In a torch collision sensor, a sprung shaft rests on this part and rocks on it when the torch is hit. It sets the torch's direction, and it must also stop the tilt. Heights run from the seat plane toward the torch.
- Housing: an anodised aluminium bore of 26 mm below a shoulder at height 2, then 24 mm up to height 8.5, with a 0.4 mm chamfer where the 24 mm bore begins. The part goes in from the 26 mm side.
- The shaft's flat face presses on the seat with 350 N, out to radius 11.8 mm. Beyond that it rolls on a 4 mm crown, at an estimated 2000 MPa.
- An 18 mm shank passes through, with its pivot at height -3. From height 6.6 it narrows in a 7° cone.
- Tilt must end solidly at 7°, against about 2.7 kN sideways.
- Greased, behind a bellows. 1,000 a year.

Rolling contact at 2000 MPa calls for bearing steel. 100Cr6 is turned soft, hardened through, then ground on the press fit, shoulder and seat face, because the seat decides where the torch points.

A collar of 25.8 mm, 2 mm thick, lies against the housing's shoulder. The spring thrust therefore pushes the ring home and does not rely on the press. The fit is 24.05 mm in a 24 mm bore that anodising makes slightly tighter. The collar's outer edge at the shoulder is only 0.1 mm from the 26 mm bore: left sharp, it would ride on a tool radius of 0.2 mm in the housing's corner, which would hold the collar off by about 0.03 mm. That edge therefore has a 0.2 mm chamfer, which clears a corner radius of up to 0.3 mm.

The bore is the tilt stop. At 20.2 mm it meets the 18 mm shank at 7°, and the shank's cone then lies along it instead of striking an edge. The ring is 10.5 mm long and stands 2 mm out of the housing, which moves the stop further from the pivot and lowers its force. After chamfers the seat face reaches from 20.8 to 25.4 mm across, so the crown stays on it as it rolls.

The model, in build123d:

```python
"""Seat ring."""

from build123d import *

RING_D = 24
RING_L, RING_BORE, RING_PRESS = 10.5, 20.2, 0.05  # its face is the seat, its bore the tilt stop; the anodising adds 0.025 to the press
RING_COLLAR_D, RING_COLLAR_T, RING_ROOT = 25.8, 2, 0.3
RING_OUTSIDE = [(RING_COLLAR_D, 0, 0.2), (RING_COLLAR_D, RING_COLLAR_T, 0.2), (RING_D + RING_PRESS, RING_COLLAR_T, -RING_ROOT), (RING_D + RING_PRESS, RING_L, 0.4)]  # the collar's second chamfer clears the tool radius in the housing's corner
RING_INSIDE = [(RING_BORE, 0, 0.3), (RING_BORE, RING_L, 0.4)]


def half_section(outside, inside):
    """The section of a round piece, from its two outlines."""
    corners = outside + inside[::-1]
    with BuildSketch(Plane.XZ) as section:
        with BuildLine():
            Polyline(*[(d / 2, z) for d, z, *_ in corners], close=True)
        make_face()
        for d, z, *edge in corners:
            if edge:
                corner = section.vertices().sort_by_distance((d / 2, z, 0))[0]
                chamfer(corner, edge[0]) if edge[0] > 0 else fillet(corner, -edge[0])
    return section.sketch


with BuildPart() as ring:
    revolve(half_section(RING_OUTSIDE, RING_INSIDE), Axis.Z)

result = ring.part
```
